- Pushes a 104 g toy boat from the drive that is on the right as seen from the bow. For running ahead it turns clockwise seen from astern; it also runs in reverse.
- Datum: rear end of the drive's housing, on the shaft's axis.
- Shaft: plain steel, 1 mm across, sticking out 5 mm. The housing's end is 5.8 mm across, and the housing ahead of it 10.8.
- The ground is 16 mm below the axis when the boat stands on a table, and the blades must stay well clear of it.
- Motor: about 0.7 mN·m at 8,000 rpm, limited to 1.0 mN·m when weed stops the blades.
- Owners change it at home with a small fork pushed in between housing and hub.
- Fingers, gravel, pool and sea water.
- 50,000 a year.

Polypropylene bends where a harder plastic would chip, and it ignores chlorine and salt. Moulding gives the twisted blades at no extra work.

Three blades reach 15 mm across, which leaves 8.5 mm to the ground. Their angle falls from 35° at the axis to about 13° at the tip, because the tip moves faster. They thin from about 1.3 mm at the hub to 0.8 at the tip, with rounded outlines for fingers.

The shaft has no flat, so the hub grips by a press fit: a 0.97 mm bore on 1 mm. The worst torque, 1.0 mN·m, asks for only 2 N of friction at the shaft's surface.

The bore is 4 mm deep on 5 mm of shaft. The hub therefore bottoms 1 mm short of the housing, and that gap takes the fork. The hub is 4.4 mm across, with a wall of 1.7 mm round the shaft, and ends in a rounded nose.

CAD program (build123d, mm):

```python
"""Right propeller. Origin on the shaft's axis at the hub's front end, 1 mm aft of the housing's rear end; z points aft."""

import math
from build123d import *

MOTOR_L = 16
MOTOR_BACK = 7.5
MOTOR_FACE = MOTOR_BACK + MOTOR_L
SHAFT_D, SHAFT_L, PROP_BORE = 1, 9, 0.97  # the propeller is pressed on the plain shaft
CAP_SPIGOT_L = 1.5
CAP_L = 2.5
PROP_D, BLADES, BLADE_SIZE, BLADE_T, BLADE_ANGLES = 15, 3, (6.4, 5.4), (1.5, 0.7), (35, 10)  # thickness and angle at the axis and past the tip
HUB_D, HUB_L, SPINNER_L, HUB_GAP = 4.4, 4.6, 1.2, 1  # a fork in the gap pries the propeller off by its hub
PROP_Y = MOTOR_FACE + CAP_SPIGOT_L + CAP_L + HUB_GAP


def blade(hand, below, above, more=0):
    """A twisted blade along x that thins toward its tip, between two levels about its middle surface, which are counted in thicknesses."""
    ends = []
    for x, angle, thick in zip((0, PROP_D / 2 + 1), BLADE_ANGLES, BLADE_T):
        rise, t = hand * BLADE_SIZE[1] * math.tan(math.radians(angle)), thick / math.cos(math.radians(angle))
        ends.append(Wire.make_polygon([(x, s * BLADE_SIZE[1], HUB_L / 2 + s * rise + z * t) for s, z in ((-1, below), (1, below), (1, above), (-1, above))]))
    plan = Edge.make_ellipse(BLADE_SIZE[0] / 2 + more, BLADE_SIZE[1] / 2 + more, Plane(((PROP_D - BLADE_SIZE[0]) / 2, 0, -PROP_D)))
    return Solid.make_loft(ends, ruled=True) & Solid.extrude(Face(Wire([plan])), (0, 0, 2 * PROP_D))


hand = 1

floor = SHAFT_L + MOTOR_FACE - PROP_Y
with BuildPart() as prop:
    with BuildSketch(Plane.XZ):
        with BuildLine():
            Polyline((0, HUB_L + SPINNER_L), (0, floor), (PROP_BORE / 2, floor), (PROP_BORE / 2, 0.3), (SHAFT_D / 2 + 0.2, 0), (HUB_D / 2 + 0.08, 0), (HUB_D / 2, HUB_L))
            TangentArc((0, HUB_L + SPINNER_L), (HUB_D / 2, HUB_L), tangent=(1, 0))
        make_face()
    revolve(axis=Axis.Z)
    with PolarLocations(0, BLADES, 180):
        add(blade(hand, -0.5, 0.5))

result = prop.part
```
